- One of two slanting members in the fork that pushes a plow blade.
- Datum: the fork's hinge axis, on the machine's centre line. All members lie in one plane.
- A leg runs straight forward, 190 mm from the centre line, and ends 122.8 mm ahead of the hinge. A cross member lies 195 mm ahead, and its end is 65 mm from the centre line. This part joins those two points.
- Both neighbours are 30 mm square tube, measured to their centre lines, and are welded to this part.
- Worst load, at the cross member's end: 418 N m sideways and 130 N m vertically, together.
- Snow, salt, knocks from kerbs.
- 400 a year.

The two points are 125 mm apart sideways and 72.2 mm lengthwise, so the centre line is 144.3 mm long and stands at 60 degrees to the leg. Each joint is cut on its half angle: 30 degrees at the leg, 15 at the cross member. The cut faces then match those of the neighbours, and the welder gets an even seam all round.

The section is 30 mm square like the neighbours, with a 3 mm wall. It has about 2,340 mm³ against bending either way. Both moments add up in one corner: 548 N m / 2,340 mm³ is 234 MPa. In S355 that leaves a factor of 1.5 for knocks.

Two saw cuts make the part. It is powder-coated after welding, with the whole arm.

The model, in CadQuery:

```python
"""Arm diagonal. The origin is where its centre line meets the leg's, not the hinge axis.

x runs along the part to the cross member, y to the outside of the fork, z square to the fork's plane.
"""

from math import radians, sin, tan
import cadquery as cq

TUBE = 30
LEG_X = 190
ARM_WALL, ARM_R = 3, 6
ARM_CROSS_L = 130
KNEE_ANGLE = 60
DIAGONAL_L = (LEG_X - ARM_CROSS_L / 2) / sin(radians(KNEE_ANGLE))


def rounded_bar(start, end, w, r):
    """Square bar along x from start to end, its long edges rounded."""
    return (
        cq.Workplane("YZ", origin=(start, 0, 0))
        .rect(w, w)
        .extrude(end - start)
        .edges("|X")
        .fillet(r)
    )


def mitred(start, end, first=0, last=0):
    """Plan of a tube from start to end, its cuts turned by first and last."""
    a, b = TUBE * tan(radians(first)), TUBE * tan(radians(last))
    return (
        cq.Workplane("XY")
        .polyline([(start - a, -TUBE), (end - b, -TUBE), (end + b, TUBE), (start + a, TUBE)])
        .close()
    )


outer = rounded_bar(-TUBE, DIAGONAL_L + TUBE, TUBE, ARM_R)
bore = rounded_bar(-TUBE, DIAGONAL_L + TUBE, TUBE - 2 * ARM_WALL, ARM_R - ARM_WALL)
plan = mitred(0, DIAGONAL_L, -KNEE_ANGLE / 2, (90 - KNEE_ANGLE) / 2)

result = outer.cut(bore).intersect(plan.extrude(TUBE, both=True))
```
